In a robot's wrist joint one body has to line up gear, motor and bearings, and pass 107 N m on to the arm. Take the back of the output bearing as the datum; that ring has a recess of 75 mm, 2 mm deep. Behind the datum come the housing's ledge at 6 mm (bore 94 mm, opening 82.4 mm, six M3 and two 3 mm dowels on an 87.5 mm circle, the dowels midway between screws and 120° apart) and the gear's fixed ring, 70 mm across, from 6.3 to 13.8 mm, with sixteen M3 × 14 screws on 62 mm. The rotor's bearing, 26 × 5 mm, ends at 21.5 mm; the stator, 70 mm across, lies from 26.5 to 38.5 mm, with coils 66 mm across and 4 mm longer at each end. A cover closes the back at 44.5 mm: its rim stands 4 mm into the bore that holds the stator, and its three M3 studs, on 75.75 mm with one midway between the dowels, enter 5 mm. A year's build takes 120.

Everything in this joint shares one axis, so the body is turned, in 6061-T6, which also leads the motor's heat to the housing. The front lip and the gear's seat are finished to their measured mates with 0.01 mm of play, because the gear runs badly off centre.

A web 7.7 mm thick divides gear from motor. It holds the rotor's bearing and the gear's screws: each M3 enters 6.5 mm, and carries 107 / 0.031 / 16 = 216 N. The threads run right through, which makes them easy to tap, and the screws end short of the coils' side.

The stator is bonded in a 70.05 mm bore against a narrow shoulder. Beyond it the bore is 67.6 mm, which clears the coils.

The 6 mm flange is 93.7 mm across and so stays free in the housing's bore: the output bearing does the centring. Two dowels take the torque, 1.2 kN each. Three M3 threads in the rear wall hold the cover.

The model, in CadQuery:

```python
"""Small motor case. z = 0 is the joint's seam: the brief's datum, the back of the output bearing, is at z = -12, and what lies behind it runs toward -z."""

import math
import cadquery as cq

PITCH = {3: 0.5}
CLEAR = {3: 3.4}
POST_STUD = 8
LEAD_IN = 0.5
CENTRING = 0.01  # play at each pilot inside a cartridge, which is finished to the measured size of its mate: four in series keep the cup within 0.02 of the ring's centre
DOWEL_FREE = 0.03
CASE_FREE = 0.3  # round a motor case's flange: the output bearing on its lip centres the cartridge
BOND = 0.1  # room for adhesive
CASE_LIP = 1.8

flange, body = 94, 81.5
mount = (3, 6, 20, 87.5)
dowel = (3, 10)
collar = 6
bearing_h = 12
gear = 70
spline_w = 7.5
spline = (3, 16, 14, 62)
pitch_d = 50.8
cup, z_boss = 23.3, 5
web = 7.7
motor, stack, overhang, rim = 70, 12, 4, 2
ball = (17, 26, 5)
post = 3
POST_ANGLE = 90

z_bearing = -bearing_h
z_ledge = z_bearing - collar
z_spline_back = z_boss - cup - spline_w
z_web = z_spline_back - web
z_stack = z_web - 1 - overhang
z_case = z_stack - stack - overhang - 2
coil_room = motor - 2 * rim + 1.6
post_bc = (body + motor) / 2


def corners(points):
    """A half section as (diameter, z), returned as (radius, z); a third number chamfers that corner."""
    plain, out = [cq.Vector(p[0] / 2, p[1]) for p in points], []
    for k, point in enumerate(points):
        if len(point) == 2:
            out.append(plain[k])
        else:
            out += [plain[k] + (plain[n] - plain[k]).normalized() * point[2] for n in (k - 1, (k + 1) % len(points))]
    return [(p.x, p.y) for p in out]


def tapped_depth(thread, engaged):
    return math.ceil(engaged + 3.5 * PITCH[thread])


lip, seat = gear + 5 - CENTRING, z_web + ball[2]
section = [
    (gear, z_bearing + CASE_LIP, LEAD_IN),
    (lip, z_bearing + CASE_LIP, 0.3),
    (lip, z_bearing),
    (flange - CASE_FREE, z_bearing, 0.3),
    (flange - CASE_FREE, z_ledge, 0.8),
    (body, z_ledge),
    (body, z_case, LEAD_IN),
    (motor + BOND / 2, z_case, LEAD_IN),
    (motor + BOND / 2, z_stack),
    (coil_room, z_stack),
    (coil_room, z_web),
    (ball[1] + BOND / 4, z_web, 0.3),
    (ball[1] + BOND / 4, seat),
    (ball[1] - 3, seat),
    (ball[1] - 3, z_spline_back - 1),
    (pitch_d + 3, z_spline_back - 1),
    (pitch_d + 3, z_spline_back),
    (gear, z_spline_back),
]

case = cq.Workplane("XZ").polyline(corners(section)).close().revolve(360, (0, 0), (0, 1))

mount_holes = (
    cq.Workplane("XY", origin=(0, 0, z_bearing))
    .polarArray(mount[3] / 2, 0, 360, mount[1])
    .circle(CLEAR[mount[0]] / 2)
    .extrude(-collar)
)

# Two dowels carry the torque from the cartridge to its housing; they stand so that it goes in one way only.
between = 180 / mount[1]
dowel_holes = (
    cq.Workplane("XY", origin=(0, 0, z_bearing))
    .polarArray(mount[3] / 2, between, 180 - 2 * between, 2)
    .circle((dowel[0] + DOWEL_FREE) / 2)
    .extrude(-collar)
)

spline_holes = (
    cq.Workplane("XY", origin=(0, 0, z_spline_back))
    .polarArray(spline[3] / 2, 0, 360, spline[1])
    .circle(spline[0] / 2)
    .extrude(-tapped_depth(spline[0], spline[2] - spline_w))
)

post_holes = (
    cq.Workplane("XY", origin=(0, 0, z_case))
    .polarArray(post_bc / 2, POST_ANGLE, 360, 3)
    .circle(post / 2)
    .extrude(tapped_depth(post, POST_STUD - 3))
)

result = case.cut(mount_holes).cut(dowel_holes).cut(spline_holes).cut(post_holes)
```
